The pasta machine's cutter head slides down onto the body, and this is the head's half of the slide on the right. X runs up the slope from the top corner of the body, Y forward from the body's front, and Z outward from the plates' inner faces.

The body's channel runs from X = -38 to -6. It is open toward the inside and 2.4 mm wide, from Y = 1.7 to 4.1. Its closed side is a half round centred on Z = 6, with a wall 1.5 mm thick. The head should come to rest on the channel's upper end.

The head's plate has its edge at Y = 6.75. Inside it stand a tube 8 mm across at (-3.5, 19.0), a roller 18 mm across at (-17.9, 26.3) whose end is at Z = -2.1, and a comb that fills a 12 mm circle at (-27.3, 18.5).

Cranking tips the head with up to 3.3 Nm, and it shouldn't rattle or ride up. A cook must find the channel without looking. 100,000 a year.

I use an angle of 2 mm S355, made in a progressive die, spot welded to the inside of the head's plate and plated with it. One leg lies on the plate as far as Y = 19. Three notches, 9, 19 and 12.5 mm across, clear the tube, the roller and the comb.

The other leg is the tongue. In the 2.4 mm channel it has 0.2 mm on each face. It reaches Z = 6.5, where its corners stop 0.15 mm short of the half round. That little side play is meant to let the crank's one-sided pull wedge the head instead of lifting it, which has to be tested.

Above X = -6 the tongue widens into an ear, 5 mm long and reaching Z = 9.5, which rests on the channel's end wall. At the bottom a 4 mm nose is bevelled 0.7 mm on both faces, so its tip is only 0.6 mm thick and finds the channel easily.

The model, in CadQuery:

```python
"""Right tongue. Its leg is welded to the cutter plate. The ear at its top rests on the end of the rail."""

from math import cos, radians, sin, sqrt
import cadquery as cq


def polar(r, angle, about=(0, 0)):
    return about[0] + r * cos(radians(angle)), about[1] + r * sin(radians(angle))


TOP = 125
SLOPE = 27
BROW = (-16.5, TOP)
SLOPE_FRAME = cq.Location((*BROW, 0), (0, 0, 1), 90 - SLOPE)  # X up the sloping front edge, Y out of it
RAIL_T = 1.5
RAIL_GAP = 2.4
RAIL_LIFT = 0.2
RAIL_TO = -6
RAIL_BACK = 6
TONGUE_T, TONGUE_R, TONGUE_FROM, TONGUE_TO, TONGUE_LEG, TONGUE_EAR = 2, 1.6, -37, -1, 19, 9.5
TONGUE_PLAY = 0.15
TONGUE_TIP = RAIL_BACK + sqrt(RAIL_GAP ** 2 - TONGUE_T ** 2) / 2 - TONGUE_PLAY
NOSE_L, NOSE_BEVEL = 4, 0.7
NOSE = [(TONGUE_FROM, TONGUE_R + 0.4), (TONGUE_FROM - NOSE_L, TONGUE_R + 0.4), (TONGUE_FROM - NOSE_L, TONGUE_TIP - 1.5), (TONGUE_FROM, TONGUE_TIP)]
TONGUE_MID = RAIL_LIFT + RAIL_T + RAIL_GAP / 2
CUTTER_D = 18
CUTTER_ROOT = 12
CUTTER_PITCH = 17
NARROW, WIDE = (-102, 126), (-65, 121)  # axis of the front roller


def pair(front):
    return front, (front[0] + CUTTER_PITCH, front[1])


CUTTER_RODS = [(-114.5, 117.5), (-35, 130.5)]
TUBE_D = 8
COMB_T = 0.6
COMB_TIP = polar(CUTTER_ROOT / 2 + COMB_T / 2 + 0.1, -28)
COMB_ROOT = polar(13, -108, COMB_TIP)
COMB_HEEL = polar(8.5, 180, COMB_ROOT)
CUTTER_AXES = [*pair(NARROW), *pair(WIDE)]


def seen_from(frame, point):
    """A point of the side view in a frame's own X and Y."""
    return (frame.inverse * cq.Location((*point, 0))).toTuple()[0][:2]


LAST_COMB = (CUTTER_AXES[-1][0] - (COMB_ROOT[0] + COMB_HEEL[0]) / 2, CUTTER_AXES[-1][1] + COMB_HEEL[1] + 3.5)
TONGUE_NOTCHES = [(seen_from(SLOPE_FRAME, CUTTER_RODS[1]), TUBE_D + 1), (seen_from(SLOPE_FRAME, CUTTER_AXES[-1]), CUTTER_D + 1), (seen_from(SLOPE_FRAME, LAST_COMB), 12.5)]

# bent strip: leg along Y, ear up Z
outside, inside = TONGUE_MID - TONGUE_T / 2, TONGUE_MID + TONGUE_T / 2
tongue = (
    cq.Workplane("YZ", origin=(TONGUE_FROM, 0, 0))
    .moveTo(TONGUE_LEG, 0)
    .lineTo(inside + TONGUE_R, 0)
    .tangentArcPoint((inside, TONGUE_R), relative=False)
    .lineTo(inside, TONGUE_EAR)
    .lineTo(outside, TONGUE_EAR)
    .lineTo(outside, TONGUE_R)
    .tangentArcPoint((inside + TONGUE_R, -TONGUE_T), relative=False)
    .lineTo(TONGUE_LEG, -TONGUE_T)
    .close()
    .extrude(TONGUE_TO - TONGUE_FROM)
)

# only the ear keeps the full height
tongue = tongue.cut(
    cq.Workplane("XY", origin=(TONGUE_FROM, 0, TONGUE_TIP))
    .box(RAIL_TO - TONGUE_FROM, TONGUE_LEG, TONGUE_EAR, centered=False)
)

# nose, bevelled on both sides
tongue = tongue.union(
    cq.Workplane("XZ", origin=(0, TONGUE_MID, 0))
    .polyline(NOSE)
    .close()
    .extrude(TONGUE_T / 2, both=True)
)
for s in (-1, 1):
    tongue = tongue.cut(
        cq.Workplane("XY", origin=(TONGUE_FROM - NOSE_L, TONGUE_MID, TONGUE_R))
        .polyline([(0, s * (TONGUE_T / 2 - NOSE_BEVEL)), (NOSE_L, s * TONGUE_T / 2), (0, s * TONGUE_T / 2)])
        .close()
        .extrude(TONGUE_TIP)
    )

# notches in the leg
for place, d in TONGUE_NOTCHES:
    tongue = tongue.cut(
        cq.Workplane("XY").moveTo(*place).circle(d / 2).extrude(1.5 * TONGUE_T, both=True)
    )

result = tongue
```
